- Swinging arm that presses a glass slide rightward and rearward into its nest on a microscope stage.
- Datum: the pivot's axis at the holder's top face; x right, y rearward.
- Pivot: 5.47 mm stud, with a cap 1.6 mm up. A wave washer under it, 12 mm outside, presses down with 6 N.
- Holder: ends 10 mm in front of the pivot. Beyond it the plate lies 1.7 mm down. Only a pad of the holder, equally high, runs on there to y -34.5, between x 28 and 38.5; the arm must clear it.
- Slide: 1 to 1.2 mm thick, on the plate, front left corner at x 21.5, y -60.5; it enters from the front. Nothing near it may stand more than 1 mm above the glass.
- Stop pin: 4 mm, at y 9; it must allow 30° of swing.
- Spring: 0.9 mm wire, hooked in 4.2 mm from the axis, 93° anticlockwise from x with the finger at rest; 70 N mm on the slide, 83 N mm fully open.
- Opened by fingertip under 5 N; under 2 N on the glass.
- 70% ethanol; 800 a year.

The hub lies on the holder, 1.7 mm above the plate, where a straight arm would pass over the glass. So the arm is joggled down by its own thickness, 1.5 mm. It then runs 0.2 mm above the plate, and its top stands 0.7 mm above a 1 mm slide. The joggle starts 18.5 mm from the pivot, past the holder's edge.

It is laser-cut from 1.5 mm stainless 304, which bends well and stands ethanol. The pivot hole is reamed to 5.5 mm after bending.

The arm's curved inner edge meets the slide's corner at a slant, so one push seats it both ways. The corner is 64 mm from the pivot: 70 / 64 = 1.1 N on the glass. A tail, bent up 55° for the fingertip, is pushed about 25.6 mm from the pivot: 83 / 25.6 = 3.2 N. Washer friction brings that to an estimated 3.8 N, still to be tested.

A 4.2 mm wide curved notch in the hub's edge runs round the stop pin and ends the swing both ways. A 1.3 mm hole takes the spring's leg.

The model, in CadQuery:

```python
"""Finger, about its pivot, with x along the arm: at rest, 60° clockwise from the brief's x, seen from above."""

import cadquery as cq
from math import atan, atan2, cos, degrees, radians, sin, tan

SHEET_T = 1.5
FINGER_ANGLE = -60
FINGER_SWING = 30
HUB_R, HUB_BACK_R, PIVOT_D = 9, 10.5, 5.5
FINGER_INNER = ((69.5, 15.5), (35.5, 4))
FINGER_OUTER = ((15, -7), (45, -3), (67.5, 8))
FINGER_THROAT = ((9.5, -12), (11.5, -8.5))
HUB_ENDS, FINGER_TIP_R = (70, 228), 1  # where the outline joins and leaves the hub
JOGGLE_X, JOGGLE_ANGLE, BEND_R = 18.5, 12, 1.5
TAIL_AT, TAIL_ANGLE, TAIL_W, TAIL_L, TAIL_RISE, TAIL_R = (4.5, -21), -75, 7, 6.5, 55, 2.5
CAP_HOLE_D, CAP_HOLE_ANGLE, LEG_CIRCLE = 1.3, 130, 4.2
PIN_D = 4
PIN_CIRCLE = 9
PIN_ANGLE = 90
PIN_SLOT_W = 4.2
SPRING_R = 4
SPRING_BEND_R = 1.35
LEG_LEAD = degrees(atan(SPRING_BEND_R / SPRING_R))
SPRING_ANGLE = CAP_HOLE_ANGLE - LEG_LEAD


def polar(r, angle):
    return (r * cos(radians(angle)), r * sin(radians(angle)))


TAIL = cq.Location(cq.Vector(*TAIL_AT), cq.Vector(0, 0, 1), TAIL_ANGLE)
SPRING_HOLE = polar(LEG_CIRCLE, SPRING_ANGLE - LEG_LEAD - FINGER_ANGLE)


def pin_slot():
    """Curved slot for the stop pin, round at both ends."""
    spare = degrees((PIN_SLOT_W - PIN_D) / 2 / PIN_CIRCLE)
    start = PIN_ANGLE - FINGER_ANGLE + spare
    end = start + FINGER_SWING - 2 * spare
    half = PIN_SLOT_W / 2
    inner, outer = PIN_CIRCLE - half, PIN_CIRCLE + half

    def cap(angle, way):
        x, y = polar(PIN_CIRCLE, angle)
        dx, dy = polar(half, angle + way * 90)
        return (x + dx, y + dy)

    return (
        cq.Workplane("XY", origin=(0, 0, -3 * SHEET_T))
        .moveTo(*polar(outer, start))
        .threePointArc(polar(outer, (start + end) / 2), polar(outer, end))
        .threePointArc(cap(end, 1), polar(inner, end))
        .threePointArc(polar(inner, (start + end) / 2), polar(inner, start))
        .threePointArc(cap(start, -1), polar(outer, start))
        .close()
        .extrude(6 * SHEET_T)
    )


def finger_plan():
    """Hub and arm from above, with the stop pin's notch."""
    rear, front = [
        (TAIL * cq.Location(cq.Vector(0, side * TAIL_W / 2, 0))).toTuple()[0][:2] for side in (-1, 1)
    ]
    hub_start = polar(HUB_R, HUB_ENDS[0])
    return (
        cq.Workplane("XY", origin=(0, 0, -2 * SHEET_T))
        .moveTo(*hub_start)
        .threePointArc(polar(HUB_BACK_R, sum(HUB_ENDS) / 2), polar(HUB_R, HUB_ENDS[1]))
        .lineTo(*rear)
        .lineTo(*front)
        .lineTo(*FINGER_THROAT[0])
        .threePointArc(FINGER_THROAT[1], FINGER_OUTER[0])
        .threePointArc(*FINGER_OUTER[1:])
        .lineTo(*FINGER_INNER[0])
        .threePointArc(FINGER_INNER[1], hub_start)
        .close()
        .extrude(4 * SHEET_T)
        .edges("|Z")
        .edges(">X")
        .fillet(FINGER_TIP_R)
        .cut(pin_slot())
    )


def bent_strip(width, *corners):
    """Bent sheet, from the corners of its middle line in side view."""
    angles = [degrees(atan2(b[1] - a[1], b[0] - a[0])) for a, b in zip(corners, corners[1:])]
    top, bottom, bends = [], [], []
    for (x, z), before, after in zip(corners, angles[:1] + angles, angles + angles[-1:]):
        turn = after - before
        dx, dz = polar(SHEET_T / 2 / cos(radians(turn / 2)), (before + after) / 2 + 90)
        top.append((x + dx, z + dz))
        bottom.append((x - dx, z - dz))
        if turn:
            inside, outside = (top[-1], bottom[-1]) if turn > 0 else (bottom[-1], top[-1])
            bends += [(inside, BEND_R), (outside, BEND_R + SHEET_T)]
    strip = (
        cq.Workplane("XZ", origin=(0, width / 2, 0))
        .polyline(top + bottom[::-1])
        .close()
        .extrude(width)
    )
    for (x, z), radius in bends:
        strip = strip.edges(cq.selectors.NearestToPointSelector((x, 0, z))).fillet(radius)
    return strip


JOGGLE_RUN = SHEET_T / tan(radians(JOGGLE_ANGLE))
TAIL_KNEE = (BEND_R + SHEET_T / 2) * tan(radians(TAIL_RISE / 2)) + 0.5

middle, reach = SHEET_T / 2, FINGER_INNER[0][0] + 1
rise = polar(TAIL_L, TAIL_RISE)
tail_end = (TAIL_KNEE + rise[0], middle + rise[1])
tail = (
    bent_strip(TAIL_W, (0, middle), (TAIL_KNEE, middle), tail_end)
    .faces(cq.selectors.NearestToPointSelector((tail_end[0], 0, tail_end[1])))
    .edges("not |Y")
    .fillet(TAIL_R)
)

# The joggle brings the arm down to the slide
joggle = bent_strip(
    2 * reach,
    (-reach, middle),
    (JOGGLE_X, middle),
    (JOGGLE_X + JOGGLE_RUN, -middle),
    (reach, -middle),
)
finger = (
    finger_plan()
    .intersect(joggle)
    .union(cq.Workplane(obj=tail.val().moved(TAIL)))
    .copyWorkplane(cq.Workplane("XY", origin=(0, 0, 2 * SHEET_T)))
    .pushPoints([(0, 0)])
    .hole(PIVOT_D, 4 * SHEET_T)
    .pushPoints([SPRING_HOLE])
    .hole(CAP_HOLE_D, 4 * SHEET_T)
)

result = finger
```
